A blood sampler's probe and cams need an upper bearing plate. Positions are (x, y) in mm from the probe axis.

- Rests on four M4 pillars: (-42, -9), (-42, 111), (153, 122), (68, -14).
- Probe sleeve, 11.96 mm, turns at (0, 0).
- Camshaft bush, 12 mm outside with a 6 mm body, at (124.7, 72.0).
- Lever stud, 8.03 mm shank 6 mm long, at (65.0, 117.2).
- A 4 mm upright pin sweeps through at 24 mm radius, from 133.5° to 208.5°.
- Springs pull from (-18.1, 103.7), (-46.7, 64.0) and (54.0, 16.2).
- On top: wash well, M3 screws at (48.5, 38.5) and (68.5, 38.5); switch, M3 at (151.5, 83.1) and (161.8, 60.9); buzzer, M3 at (-7, 94) and (33, 94).
- Side load at the camshaft: below 50 N.
- Room: x -95 to 200, y -25 to 140.
- Spilt serum is possible. 150 a year.

The plate has to hold three axes true to each other and give everything else a place to bolt down. The loads are small, so the bearings set its thickness: the bush body and the stud shank are both 6 mm long, and 6 mm plate supports them fully.

Aluminium 6061 resists splashes and reams cleanly. The outline, 240 × 152 mm with 8 mm corners, is laser-cut. The bores follow in a jig, since a laser edge is no bearing seat: 12 mm for the sleeve and the bush, 8 mm for the stud.

The sweeping pin gets a curved slot 8 mm wide, 2 mm clear on each side, that runs 3° past both ends of the swing. Pillar holes are 4.5 mm, so the plate can settle on the shafts before its screws are tightened. Two 4 mm holes take pressed spring anchors. The third spring hooks through a pair of 2 mm holes, which saves an anchor.

The model, in FreeCAD:

```python
"""Top plate. The origin is the sample tray's axis, level with the plate's underside; the probe axis stands at (-53, 174)."""

import math
import FreeCAD as App
import Part
from FreeCAD import Vector


def grid(us, vs):
    return [(u, v) for v in vs for u in us]


def both(v, about=0):
    return about - v, about + v


CLEAR = {2: 2.4, 3: 3.4, 4: 4.5, 5: 5.5}
BUSHES = {8: (12, 8, 16, 2), 12: (18, 8, 24, 3)}  # flanged sintered bushes: bore, outside, length, flange, its thickness
SWITCH_REACH = 13.9
SWITCH_HOLES = ((-5.15, -11.1), (5.15, 11.1))
CAM_R = 18
BUZZER = (-40, 268)
CUP_CIRCLE = 255
PLATE_T = 6
PILLARS = [(-95, 165), (-95, 285), (100, 296), (15, 160)]
PROBE, PROBE_ARM, SWING, LIFT = (-53, 174), 70, 75, 50
FORK_WAY = 30
FORK_LONG = 100
FORK_Z = 100
CAM_REACH = 144
LEVER_WAY = 61
LEVER_REACH = 134
LINK_R = 24
GUIDE_LEAD = 110
LEVER_SPRING, FORK_SPRING, CRANK_PULL = (60, 55), (45, -13), 137  # place on the lever and length; place on the fork; direction


def polar(r, angle, about=(0, 0)):
    return about[0] + r * math.cos(math.radians(angle)), about[1] + r * math.sin(math.radians(angle))


def bearing(a, b):
    """The direction from a to b, in degrees."""
    return math.degrees(math.atan2(b[1] - a[1], b[0] - a[0]))


def crossing(a, ra, b, rb, side):
    """Where the circles about a and b cross, left (1) or right (-1) of the line from a to b."""
    d = math.dist(a, b)
    return polar(ra, bearing(a, b) + side * math.degrees(math.acos((d * d + ra * ra - rb * rb) / (2 * d * ra))), a)


def arc_slot(about, r, start, end, width):
    """A round-ended slot through the plate, along an arc from start to end, in degrees."""
    def point(radius, angle):
        return Vector(*polar(radius, angle, about), -1)

    def tip(angle, way):
        return Vector(*polar(width / 2, way, polar(r, angle, about)), -1)

    inner, outer, middle = r - width / 2, r + width / 2, (start + end) / 2
    arcs = [
        Part.Arc(point(outer, start), point(outer, middle), point(outer, end)),
        Part.Arc(point(outer, end), tip(end, end + 90), point(inner, end)),
        Part.Arc(point(inner, end), point(inner, middle), point(inner, start)),
        Part.Arc(point(inner, start), tip(start, start - 90), point(outer, start)),
    ]
    return Part.Face(Part.Wire([a.toShape() for a in arcs])).extrude(Vector(0, 0, PLATE_T + 2))


def holes(d, *centres):
    return [Part.makeCylinder(d / 2, PLATE_T + 2, Vector(u, v, -1)) for u, v in centres]


CUP = crossing(PROBE, PROBE_ARM, (0, 0), CUP_CIRCLE / 2, 1)
WASH_WAY = bearing(PROBE, CUP) + SWING
WELL = polar(PROBE_ARM, WASH_WAY, PROBE)
CAMSHAFT = polar(CAM_REACH, FORK_WAY, PROBE)
FORK_TILT = math.degrees(math.asin(LIFT / 2 / FORK_LONG))
FORK_PIVOT = polar(FORK_LONG * (1 + math.cos(math.radians(FORK_TILT))) / 2, FORK_WAY, PROBE)
LEVER_PIVOT = polar(LEVER_REACH, LEVER_WAY, PROBE)
LINK_WAY = LEVER_WAY + SWING / 2
CRANK_PIN = polar(LINK_R, LINK_WAY, PROBE)
CRANK_ANCHOR = polar(LEVER_SPRING[1] + 4, CRANK_PULL, CRANK_PIN)
LEVER_TURN = bearing(LEVER_PIVOT, CRANK_PIN)
LEVER_HOOK = polar(LEVER_SPRING[0], LEVER_TURN, LEVER_PIVOT)
LEVER_ANCHOR = polar(LEVER_SPRING[1] + 4, LEVER_TURN - 90, LEVER_HOOK)
STATION_SWITCH = polar(CAM_R + SWITCH_REACH, 0, CAMSHAFT)
STATION_SCREWS = [(STATION_SWITCH[0] + u, STATION_SWITCH[1] - v) for u, v in SWITCH_HOLES]
FORK_PLACE = App.Placement(
    Vector(*FORK_PIVOT, FORK_Z),
    App.Rotation(Vector(0, 0, 1), FORK_WAY) * App.Rotation(Vector(0, 1, 0), -FORK_TILT),
)
FORK_HOOK = FORK_PLACE.multVec(Vector(-FORK_SPRING[0], FORK_SPRING[1], 0)) + Vector(0, 0, 2)


def well_points(*alongs):
    return [(WELL[0] + a, WELL[1]) for a in alongs]


plate = Part.makeBox(130 + 110, 303 - 151, PLATE_T, Vector(-110, 151, 0))
plate = plate.makeFillet(8, [e for e in plate.Edges if abs(e.Length - PLATE_T) < 1e-6])

cuts = [arc_slot(PROBE, LINK_R, LINK_WAY + GUIDE_LEAD - SWING - 3, LINK_WAY + GUIDE_LEAD + 3, 8)]
cuts += holes(BUSHES[8][0], PROBE, CAMSHAFT)
cuts += holes(8, LEVER_PIVOT)
cuts += holes(4, LEVER_ANCHOR, CRANK_ANCHOR)
cuts += holes(CLEAR[4], *PILLARS)
cuts += holes(CLEAR[3], *well_points(-10, 10))
cuts += holes(3, *STATION_SCREWS, *grid(both(20, BUZZER[0]), BUZZER[1:]))
cuts += holes(2, *[polar(a, FORK_WAY, (FORK_HOOK.x, FORK_HOOK.y)) for a in both(2.5)])  # the fork spring's hook

result = plate.cut(cuts)
Part.show(result)
```
